A removable cover over the base motor and cables of a robot, on top of its cast turntable. Datum: middle of the joint's front edge. Positions are (behind it, to each side), heights square to the joint.

- Opening to cover: from 10 to 254 behind, up to 108 each side, narrowing to the rear.
- M4 threads at (17, 117), (135, 113) and (247, 62), both sides.
- The joint face is as cast. Foam on it is squeezed to 2 mm, and Ø6 steel sleeves through cover and foam take the screw force.
- The motor's end, Ø52 and hot, rises to 58 mm at 164 behind.
- The turntable's cast wall stands along the front edge, as high as the cover: nothing may project there. A cast lug above it blocks a straight lift, so the cover is raised 35 mm, drawn back 15 and then lifted off.
- The moving arm swings back over the right side (looking forward), beyond 105 and as low as 75 mm.
- Room: 300 long, 300 wide, 100 high.
- Mist, dust and the odd knock.
- 500 a year.

A curved, light shell that fitters lift off often suits injection moulding. PC-ABS of a flame-retardant grade takes knocks and the heat of the motor close beneath it.

The wall is 3 mm throughout, so it cools evenly. The shell is about 270 mm long, 260 wide and 84 high. It continues the turntable's curves, so mist runs off. The front is a nearly flat wall that starts 1 mm behind the edge and leans back 1.1° to leave the mould.

Each screw sits in a recess open to the outside, with 2° of draft and a 3 mm floor, so a straight key reaches it. The floor has a 6 mm hole into which the steel sleeve is pressed. The sleeve, and not the plastic, carries the screw's force.

Inside corners are rounded by 2 mm between walls and 1.5 mm behind the recesses, against cracks.

The model, in CadQuery:

```python
"""Dome."""

import math
import cadquery as cq

TABLE_Z = 188.5
BOWL = [(TABLE_Z, -175, 175, 175), (215, -179, 194, 178), (245, -186, 218, 185), (275, -192, 240, 191), (305, -193, 260, 196), (345, -186, 280, 198), (410, -170, 290, 196)]  # z, x0, x1, half width
FLANK_X, CREASE_R = 38, 12
FLANK = [(180, 292, 190), (250, 266, 162), (320, 236, 129), (410, 184, 72)]  # z, half length, half width
CROWN_Z = 180  # the crown is turned about a level axis at this height
CROWN = [(-200, 80), (-193, 116), (-176, 143), (-148, 169), (-91, 199), (-34, 215), (22, 222), (78, 221), (160, 204), (290, 140)]  # x, radius
DOME_X, DOME_Z, DOME_TILT, DOME_WALL = 79, 324, 6, 3  # middle of the dome's front edge
FOAM_GAP = 2
LIMITERS = {4: (6, 9), 5: (7.5, 11)}  # by the screw: body and flange of the steel sleeves that it clamps to the casting, through cover and foam
LIMITER_L = 6
WALL_FILLET, BOSS_FILLET = 2, 1.5  # inside corners of the moulded covers: between walls, and behind each screw's recess
RECESS_R, RECESS_FILLET = 5.5, 1  # the flat of a recess's floor takes the flange of an M4 limiter

DOME_AT = cq.Location((DOME_X, 0, DOME_Z), (0, 1, 0), -DOME_TILT)


def lofted(layers):
    """A loft through (z, x, a, b) ovals."""
    return cq.Solid.makeLoft([cq.Wire.makeEllipse(a, b, cq.Vector(x, 0, z), cq.Vector(0, 0, 1), cq.Vector(1, 0, 0)) for z, x, a, b in layers])


def even(rows, count):
    """Rows at even steps, on curves that pass through the given ones without overshooting them."""
    steps = [math.hypot(b[0] - a[0], max(abs(v - u) for u, v in zip(a[1:5], b[1:5]))) for a, b in zip(rows, rows[1:])]
    rates = [[(v - u) / h for u, v in zip(a, b)] for a, b, h in zip(rows, rows[1:], steps)]
    slopes = [rates[0], *([2 * p * q / (p + q) if p * q > 0 else 0 for p, q in zip(a, b)] for a, b in zip(rates, rates[1:])), rates[-1]]
    out = []
    for i in range(count):
        s, k = i * sum(steps) / (count - 1), 0
        while k < len(steps) - 1 and s > steps[k]:
            s, k = s - steps[k], k + 1
        t, h = s / steps[k], steps[k]
        out.append([(1 + 2 * t) * (1 - t) ** 2 * a + t * (1 - t) ** 2 * h * p + t * t * (3 - 2 * t) * b + t * t * (t - 1) * h * q for a, b, p, q in zip(rows[k], rows[k + 1], slopes[k], slopes[k + 1])])
    return out


def ears(points, r, centre, reach, floor, top, draft):
    """A tongue that runs outward from each screw and widens upward: a boss in a wall, or a recess for the head."""
    grow = 2 * (top - floor) * math.tan(math.radians(draft))
    tongues = []
    for x, y in points:
        plane = cq.Plane((x, y, floor), (x - centre[0], y - centre[1], 0), (0, 0, 1))
        tongue = (
            cq.Workplane(plane)
            .center(reach / 2, 0)
            .slot2D(reach + 2 * r, 2 * r)
            .workplane(offset=top - floor)
            .slot2D(reach + 2 * r + grow, 2 * r + grow)
            .loft(ruled=True)
        )
        tongues.append(tongue.val())
    return cq.Compound.makeCompound(tongues)


DOME_SCREWS = [(x, s * y) for x, y in ((-17, 117), (-135, 113), (-247, 62)) for s in (1, -1)]


def table_form(inset=0.0):
    """Bowl, flanks and crown, which turntable and dome share."""
    path = cq.Edge.makeSpline([cq.Vector(x, r, 0) for x, r in CROWN])
    line = [path.positionAt(k / 20) + path.tangentAt(k / 20).cross(cq.Vector(0, 0, inset)) for k in range(21)]
    crown = (
        cq.Workplane("XY", origin=(0, 0, CROWN_Z))
        .spline(line)
        .lineTo(line[-1].x, 0)
        .lineTo(line[0].x, 0)
        .close()
        .revolve(180, (0, 0, 0), (1, 0, 0))
    )
    bowl = lofted([(z, (x0 + x1) / 2, (x1 - x0) / 2 - inset + 0.01, half - inset) for z, x0, x1, half in even(BOWL, 9)])
    flanks = lofted([(z, FLANK_X, a - 1.15 * inset, b - 1.15 * inset) for z, a, b in FLANK])
    return (
        cq.Workplane(obj=bowl)
        .intersect(flanks)
        .intersect(crown)
        .edges()
        .filter(lambda e: e.Center().z > TABLE_Z + 1 and e.BoundingBox().ylen > 1)
        .fillet(CREASE_R - inset)
    )


def screw_recesses(body, plan, floor, inside):
    """Cuts the screws' recesses into the cover and rounds their floors; inside, it cuts their backs out of the room and rounds their roots."""
    old = cq.Compound.makeCompound(body.edges().vals() + plan.Edges())

    def is_root(edge):
        p = edge.positionAt(0.5)
        return p.z > 0.1 and cq.Vertex.makeVertex(p.x, p.y, p.z).distance(old) > 1e-3

    def is_floor(edge):
        p = edge.positionAt(0.5)
        return abs(p.z - floor) < 0.01 and cq.Vertex.makeVertex(p.x, p.y, p.z).distance(old) < 1e-3

    body = body.cut(plan)
    if inside:
        return body.edges().filter(is_root).fillet(BOSS_FILLET)
    return body.edges().filter(is_floor).fillet(RECESS_FILLET)


def dome_body(wall=0.0):
    """The dome's outside with its screw recesses, or with wall its room."""
    x0, x1 = -300, -1 - wall
    block = (
        cq.Workplane("XY", origin=((x0 + x1) / 2, 0, -wall))
        .rect(x1 - x0, 400)
        .extrude(150 + wall, taper=1.1)
    )
    body = cq.Workplane(obj=table_form(wall).val().moved(DOME_AT.inverse)).intersect(block)
    if wall:
        body = body.faces(">X").edges().filter(lambda e: e.Center().z > 0).fillet(WALL_FILLET)  # behind the front wall
    floor = -5 if wall else DOME_WALL
    plan = ears(DOME_SCREWS, RECESS_R + wall, (-90, 0), 24, floor, 90, 2)
    return screw_recesses(body, plan, floor, inside=wall > 0)


limiter_holes = (
    cq.Workplane("XY", origin=(0, 0, -FOAM_GAP))
    .pushPoints(DOME_SCREWS)
    .circle(LIMITERS[4][0] / 2)
    .extrude(LIMITER_L)
)

dome = dome_body().cut(dome_body(DOME_WALL)).cut(limiter_holes)

result = dome
```
